- Job: the closing disc of a DN65 water butterfly valve. It turns 90° about a vertical stem axis and seals against a rubber seat.
- Datum: the centre of the pipe; heights run along the stem axis.
- Seat: bore 61.4 mm when free, with flat rubber lands round the stems at heights +29.2 and −29.2. Both need about 0.8 mm of squeeze.
- Upper stem: drives the disc by a square, 8.96 mm across flats, between heights +12 and +30.
- Lower stem: a 12.46 mm round pin from −30 up to −12. It must slide in from below after the disc is in place.
- Load: 16 bar on one face, about 5 kN, shared by the two stems, whose bearings begin at heights ±38.5; up to 79 N m through the square if the disc jams.
- Environment: water, always wet.
- Quantity: 3000 a year.

The disc has to be thin in the flow, yet stiff between two stems and proof against water. Investment casting in 316 gives the lens shape and its rib in one piece, leaving only hubs, bores, square and rim to finish.

The rim is 63 mm across, 0.8 mm a side over the seat's bore, and the hubs are faced at ±30 mm for the same squeeze on the lands. The plate tapers from 9 mm at the middle to 2.4 mm at the rim.

An 18 mm round rib follows the stem axis. With half the load centred 13.4 mm out, the moment at the middle is 2500 × (38.5 − 13.4) = 63 N m. The rib alone, round its 12.5 mm bore, then sees about 143 MPa.

The lower bore runs up to +10 mm. A 9 mm square is broached from there to the top, through a 9.3 mm pilot, and a 1.5 mm chamfer leads the upper stem in.

CAD program (build123d, mm):

```python
"""Disc."""

import math
from build123d import *

DISC_D, DISC_HALF, DISC_RIB, DISC_HUB = 63, 30, 18, 20
STEM_SQUARE = 9
SQUARE_FROM = 12
LOWER_SEAT = 12.5
LEAD = 0.4
UP = (0, 0, 1)
DOWN = (0, 0, -1)
PLUS_X = (1, 0, 0)


def level(z):
    return Plane.XY.offset(z)


def outline(corners):
    """A sketch through corners (u, v) or (u, v, radius)."""
    with BuildSketch() as sketch:
        Polygon(*[c[:2] for c in corners], align=None)
        for u, v, radius in (c for c in corners if len(c) > 2 and c[2]):
            fillet(sketch.vertices().sort_by_distance((u, v, 0))[0], radius)
    return sketch.sketch


def rectangle(u0, u1, v0, v1, radius=0):
    return outline([(u0, v0, radius), (u1, v0, radius), (u1, v1, radius), (u0, v1, radius)])


def centred(w, h, radius=0, at=(0, 0)):
    return rectangle(at[0] - w / 2, at[0] + w / 2, at[1] - h / 2, at[1] + h / 2, radius)


def prism(plane, sketch, depth, taper=0, edge=0):
    """The sketch extruded from the plane, with draft, and with its far edge rounded."""
    with BuildPart() as part:
        extrude(sketch, abs(depth), dir=UP)
        if taper:
            draft(part.faces().sort_by(Axis.Z)[1:-1], Plane.XY, taper)
        if edge:
            fillet(part.faces().sort_by(Axis.Z)[-1].edges(), edge)
    return plane.location * (part.part if depth > 0 else part.part.mirror(Plane.XY))


def turned(profile, at=(0, 0, 0), way=UP):
    """A solid of revolution through (diameter, height) or (diameter, height, radius)."""
    with BuildPart() as part:
        revolve(Plane.XZ * outline([(p[0] / 2, *p[1:]) for p in profile]), Axis.Z)
    return Plane(at, z_dir=way).location * part.part


def holes(places, way, *steps, lead=0, point=False):
    """A stepped hole at each place; steps are (diameter, depth), lead is the chamfer at its mouth, point a drill's."""
    first, last = steps[0], steps[-1]
    profile, depth = [(0, -1), (first[0] + 2 * lead, -1), *([(first[0] + 2 * lead, 0), (first[0], lead)] if lead else [])], None
    for d, to in steps:
        profile += [(d, to)] if depth is None else [(d, depth), (d, to)]
        depth = to
    profile.append((0, depth + point * last[0] / 2 * math.tan(math.radians(20))))
    hole = turned(profile)
    return [Plane(at, z_dir=way).location * hole for at in places]


def bores(*args, **words):
    """Cuts such holes in the piece that is being built."""
    add(holes(*args, **words), mode=Mode.SUBTRACT)


def disc_casting(stock=0.6):
    top = DISC_HALF + stock
    with BuildPart() as part:
        add(turned([(0, 4.5), (DISC_D - 8, 3.5), (DISC_D, 1.2, 0.8), (DISC_D, -1.2, 0.8), (DISC_D - 8, -3.5), (0, -4.5)], way=PLUS_X))
        Box(DISC_D, DISC_D + 2, 2 * top, mode=Mode.INTERSECT)
        half = [(DISC_RIB, DISC_HALF - 5), (DISC_HUB, DISC_HALF - 3.5), (DISC_HUB, top)]
        add(turned([(0, -top), *[(d, -z) for d, z in half[::-1]], *half, (0, top)]))
    return part.part


DISC_BORES, SQUARE_LEAD = ((LOWER_SEAT, DISC_HALF + SQUARE_FROM - 2), (STEM_SQUARE + 0.3, 2 * DISC_HALF + 1)), 1.5

with BuildPart() as part:
    add(disc_casting())
    Box(DISC_D, DISC_D + 2, 2 * DISC_HALF, mode=Mode.INTERSECT)
    bores([(0, 0, -DISC_HALF)], UP, *DISC_BORES, lead=LEAD)
    bores([(0, 0, DISC_HALF)], DOWN, (DISC_BORES[1][0], 3), lead=SQUARE_LEAD)
    add(prism(level(SQUARE_FROM - 2), centred(STEM_SQUARE, STEM_SQUARE), DISC_HALF), mode=Mode.SUBTRACT)

result = part.part
```
